This is the moving upright of the left-hand lift. It carries a clamp head on a welded top cap and 20 kg of sheet, whose centre lies up to 265 mm behind its axis, at 5 m/s². Stroke: 280 mm. Light weight matters, as the drive lifts it.

Heights count down from the top end; depths count back from the face with the guide rail.

- The rail is size 25, 23 mm wide, with M6 screws every 60 mm. It runs in two fixed blocks, 84 mm long and 290 mm between centres.
- On your left as you face the rail, a drive bracket 30 mm high bears at 519 mm, with a tongue 102 x 6 x 2.5 mm, whose first 21 mm stand out in front of the rail's face, and four M6 screws, at 511 and 527 mm, 45 and 71 mm deep. Peak thrust: 4,300 N.
- On the other side, a stop bar is centred at 406 mm, with four M6 screws 60 mm apart, 28 mm deep. A chain bracket has two at 670 mm, 50 and 80 mm deep.
- Hoses are tied to the back at 108 and 448 mm, each time on a plate with two M4 screws side by side, 40 mm apart.

200 a year.

To stay in both blocks over the stroke, the rail must measure 290 + 84 + 280 = 654 mm. I make ram and rail 700 mm.

An 80 x 100 mm box section in 6061-T6 with 10 mm walls weighs 6 kg; in steel it would be nearly 18. With the load 265 mm off its axis and the top 333 mm above the upper block, it bends by less than 0.03 mm. The walls are thick for the threads' sake.

After sawing, a 23.1 mm groove, 1 mm deep, is milled along the front. It keeps the rail straight and leaves 9 mm of wall for its twelve M6 threads.

The thrust should not rest on screws. A shallow seat on the left has a 6.03 mm keyway for the bracket's tongue. Over 81 mm of length, 4,300 N presses with 21 MPa, and 6 mm of wall remains beneath. Threads for the bracket, stop bar, chain and hose ties go straight through the walls. The groove, seat and threads are cut last, after the end cap is welded on.

CAD program (OpenSCAD, mm):

```openscad
// Left ram. The origin lies in its middle, z points up and the rail's face looks to -y.
//
// The brief's heights count down from z = 350, its depths back from y = -50.

$fn = 96;
eps = 0.01;

function grid(xs, ys) = [for (x = xs, y = ys) [x, y]];
function both(half, middle = 0) = [middle - half, middle + half];
function moved(points, by) = [for (p = points) p + by];

SEAT_PLAY = 1;
RAIL_W = 23;
RAIL_PITCH = 60;
BLOCK_SEAT = 2;
WIDE_BLOCK_H = 36;
TIE_PLATE_HOLES = grid(both(20), [0]);
MAST_Y = 195;
MAST_T = 20;
MAST_BACK = MAST_Y + MAST_T;
LIFT_SEAT_Y = MAST_BACK - BLOCK_SEAT;
LIFT_STROKE = 280;
RAM_W = 80;
RAM_D = 100;
RAM_WALL = 10;
RAM_L = 700;
RAM_TOP = 298;
RAM_SEAT = 1;
LIFT_RAIL_L = 700;
LIFT_RAIL_Y = LIFT_SEAT_Y + WIDE_BLOCK_H;
RAM_Y = LIFT_RAIL_Y - RAM_SEAT + RAM_D / 2;
RAM_Z = RAM_TOP - RAM_L / 2;
RAM_GROOVE = both(RAIL_W / 2 + 0.05);
LIFT_STOP_Z = [-248, 312];
STOP_BAR_AT = [255, (LIFT_STOP_Z[0] + LIFT_STOP_Z[1] - LIFT_STROKE) / 2];
STOP_BAR_HOLES = grid([21], [-90:60:90]);
SCREW_OFFSET = 40;
SCREW_Y = LIFT_SEAT_Y + SCREW_OFFSET;
NUT_Z = -236;
NUT_BRACKET_T = 30;
NUT_BRACKET_SCREWS = grid([40, 66], [7, 23]);
KEYWAY_W = 6.03;
KEYWAY_DEPTH = 3;
BRACKET_Z = NUT_Z + NUT_BRACKET_T / 2;
// Each cut: heights, depth
RAM_SIDE_CUTS = [
    [both(NUT_BRACKET_T / 2 + SEAT_PLAY, BRACKET_Z - RAM_Z), RAM_SEAT],
    [both(KEYWAY_W / 2, BRACKET_Z - RAM_Z), RAM_SEAT + KEYWAY_DEPTH]
];
SMALL_PITCH = 56;
SMALL_END_Z = -400;
TOW_SCREWS = [298, 328];
TOW_Z = SMALL_END_Z + SMALL_PITCH / 2;
RAM_TIE_Z = [-150, 190];

module slab(xs, ys, zs) {
    translate([xs[0], ys[0], zs[0]])
        cube([xs[1] - xs[0], ys[1] - ys[0], zs[1] - zs[0]]);
}

module drill(d) {
    translate([0, 0, -eps])
        cylinder(d = d, h = RAM_WALL + 2 * eps);
}

// Holes through the wall on the -x (side = -1) or +x (side = 1) face; points give y and z.
module side_holes(side, points, d) {
    for (p = points)
        translate([side * RAM_W / 2, p[0], p[1]])
            rotate([0, -side * 90, 0])
                drill(d);
}

// Holes through the wall on the -y (side = -1) or +y (side = 1) face; points give x and z.
module face_holes(side, points, d) {
    for (p = points)
        translate([p[0], side * RAM_D / 2, p[1]])
            rotate([side * 90, 0, 0])
                drill(d);
}

module tube_section(w, h, wall) {
    difference() {
        square([w, h], center = true);
        square([w - 2 * wall, h - 2 * wall], center = true);
    }
}

function rail_holes(length) =
    let (count = floor((length - 40) / RAIL_PITCH) + 1)
    [for (k = [0:count - 1]) (k - (count - 1) / 2) * RAIL_PITCH];

module right_ram() {
    inner = concat(moved(STOP_BAR_HOLES, STOP_BAR_AT), grid(TOW_SCREWS, [TOW_Z]));
    outer = moved(NUT_BRACKET_SCREWS, [SCREW_Y, NUT_Z]);

    difference() {
        linear_extrude(height = RAM_L, center = true)
            tube_section(RAM_W, RAM_D, RAM_WALL);

        slab(RAM_GROOVE, [-RAM_D / 2 - eps, RAM_SEAT - RAM_D / 2], both(RAM_L / 2 + eps));
        for (cut = RAM_SIDE_CUTS)
            slab([RAM_W / 2 - cut[1], RAM_W / 2 + eps], both(RAM_D / 2 + eps), cut[0]);

        face_holes(-1, grid([0], rail_holes(LIFT_RAIL_L)), 6);
        side_holes(-1, moved(inner, [-RAM_Y, -RAM_Z]), 6);
        side_holes(1, moved(outer, [-RAM_Y, -RAM_Z]), 6);
        for (z = RAM_TIE_Z)
            face_holes(1, moved(TIE_PLATE_HOLES, [0, z - RAM_Z]), 4);
    }
}

module left_ram() {
    mirror([1, 0, 0])
        right_ram();
}

left_ram();
```
